A non-return valve covers four outlet holes in a vacuum pump's port plate. It opens when the pressure in the pump exceeds the outlet's.
- Datum: midway between two M5 screws, 20 mm apart one above the other, which clamp it under a steel stop. The clamped zone ends 7 mm toward the shaft.
- Holes, 9 mm in diameter, by distance toward the shaft and height: (29.6, 4.6), (18.6, 10.3), (29.8, −10.3) and (17.1, −6.2).
- An outlet slot that must stay open begins 20.4 mm below the datum. The chamber's wall is 10 mm away on the side opposite the shaft.
- The stop allows 10° of lift. The valve should open fully at less than 50 mbar.
- Shut, it holds 1 bar over each hole.
- Wet gas up to 80 °C.
- One per pump, 3,000 a year.

A flap that is its own hinge and spring has nothing to seize in scale or wet gas. PTFE sheet, 0.75 mm thick, bends easily and scale hardly sticks to it. The gas pushes on it only at the four holes, 10 to 23 mm from the bending line, so lifting the tip 5.2 mm onto the stop takes about 34 mbar, at a modulus of 500 MPa. Sheet of 1 mm would take some 80 mbar and miss the 50 mbar by some 30 mbar.

Shut, the sheet spans 9 mm holes under 1 bar, with a stress below 5 MPa, and sags into them by about 0.1 mm. Thinner sheet would lift sooner but sag further.

The flap is 44 × 35 mm with R3 corners. It laps the outermost holes by 2.7 mm at the tip and both sides, and stays nearly 3 mm above the open slot. Two 5.5 mm holes take the screws, 7 mm behind the bending line. It is a flat shape, so it is simply cut from skived sheet.

The part in OpenSCAD (millimetres):

```openscad
// Valve flap. Lies over the four early outlet holes and bends about its y axis.
// The origin is on the bending line, 7 mm from the screws' line toward the shaft; x points away from the shaft.
// FLAP_FROM, FLAP_HINGE, FLAP_TO and VALVE_SCREW_Y are distances from the shaft's axis.

$fn = 96;

CLEAR_5 = 5.5;
FLAP_FROM = 33;
FLAP_HINGE = 63;
FLAP_TO = 77;
FLAP_W = 35;
FLAP_T = 0.75;   // opens fully at about 34 mbar; 1 mm would take some 80
VALVE_SCREW_Y = 70;
VALVE_SCREWS_APART = 20;
eps = 0.01;


module rounded(length, width, radius) {
    offset(r = radius)
        square([length - 2 * radius, width - 2 * radius], center = true);
}


module valve_holes(thick) {
    for (s = [-1, 1])
        translate([VALVE_SCREW_Y - FLAP_HINGE, s * VALVE_SCREWS_APART / 2, -eps])
            cylinder(d = CLEAR_5, h = thick + 2 * eps);
}


difference() {
    translate([(FLAP_FROM + FLAP_TO) / 2 - FLAP_HINGE, 0, 0])
        linear_extrude(FLAP_T)
            rounded(FLAP_TO - FLAP_FROM, FLAP_W, 3);
    valve_holes(FLAP_T);
}
```
